Wires and an air hose run through the hollow input shaft of a robot's forearm joint. The shaft spins at up to 2,500 rpm round them. Something has to stand between the two.

- Datum: the reducer's seat on the forearm, positive towards the elbow.
- The shaft reaches from -5.3 to 60 mm and has a 19 mm bore.
- The forearm has a 20 mm seat from -14 to -6 mm, on the same axis. Nothing on the elbow's side can hold the piece.
- The wires and hose make a bundle of about 8 mm when tied. Inside they lie loose and greased, and twist up to 190° either way as the joint turns, so they need room and no sharp edges.
- If the piece ever touches the shaft, neither may be damaged.
- 400 a year.

The piece is a tube fixed at one end only, so it must be light, straight and harmless if it brushes steel. Acetal slides well on both steel and wire insulation, and turns cleanly. At 400 a year it is turned rather than moulded.

The foot is 20.08 mm across and 8 mm long. Pressed into the 20 mm seat, its 0.08 mm of interference holds it without screws. It ends 0.7 mm before the spinning shaft.

From there the tube is 18 mm outside, 0.5 mm clear of the shaft all round. The 15 mm bore leaves a 1.5 mm wall and gives the 8 mm bundle nearly twice its own width to twist in. The tube runs on to 61.7 mm, 1.7 mm past the shaft's end, so no wire can touch the rotating edge. Both mouths of the bore are chamfered by 0.6 mm for the insulation's sake.

CAD program (CadQuery, mm):

```python
"""Cable liner."""

import cadquery as cq

J4_SEAT = -81
J4_BELT_X = -28.5
PULLEY_RIM = 0.7
J4_BELT_WIDTH = 6

LINER_D, LINER_BORE, LINER_SEAT, J4_SEAL_SEAT = 18, 15, 14, 6  # the last two: how far the floor and the mouth of the liner's seat lie below the reducer's seat
COLLAR_D = LINER_D + 2.08
EDGE, BORE_EDGE = 0.3, 0.6
J4_PULLEY = J4_BELT_X - J4_SEAT
pulley_width = J4_BELT_WIDTH + 1 + 2 * PULLEY_RIM
J4_CLIP = J4_PULLEY + pulley_width / 2
LINER_END = J4_CLIP + 5

# Corners (radius, height) of the turned outline; every outer corner is chamfered.
outside = [
    (COLLAR_D / 2 - EDGE, -LINER_SEAT),
    (COLLAR_D / 2, -LINER_SEAT + EDGE),
    (COLLAR_D / 2, -J4_SEAL_SEAT - EDGE),
    (COLLAR_D / 2 - EDGE, -J4_SEAL_SEAT),
    (LINER_D / 2, -J4_SEAL_SEAT),
    (LINER_D / 2, LINER_END - EDGE),
    (LINER_D / 2 - EDGE, LINER_END),
]
bore = [
    (LINER_BORE / 2 + BORE_EDGE, -LINER_SEAT),
    (LINER_BORE / 2, -LINER_SEAT + BORE_EDGE),
    (LINER_BORE / 2, LINER_END - BORE_EDGE),
    (LINER_BORE / 2 + BORE_EDGE, LINER_END),
]

result = (
    cq.Workplane("XZ")
    .polyline(outside + bore[::-1])
    .close()
    .revolve(360, (0, 0, 0), (0, 1, 0))
)
```
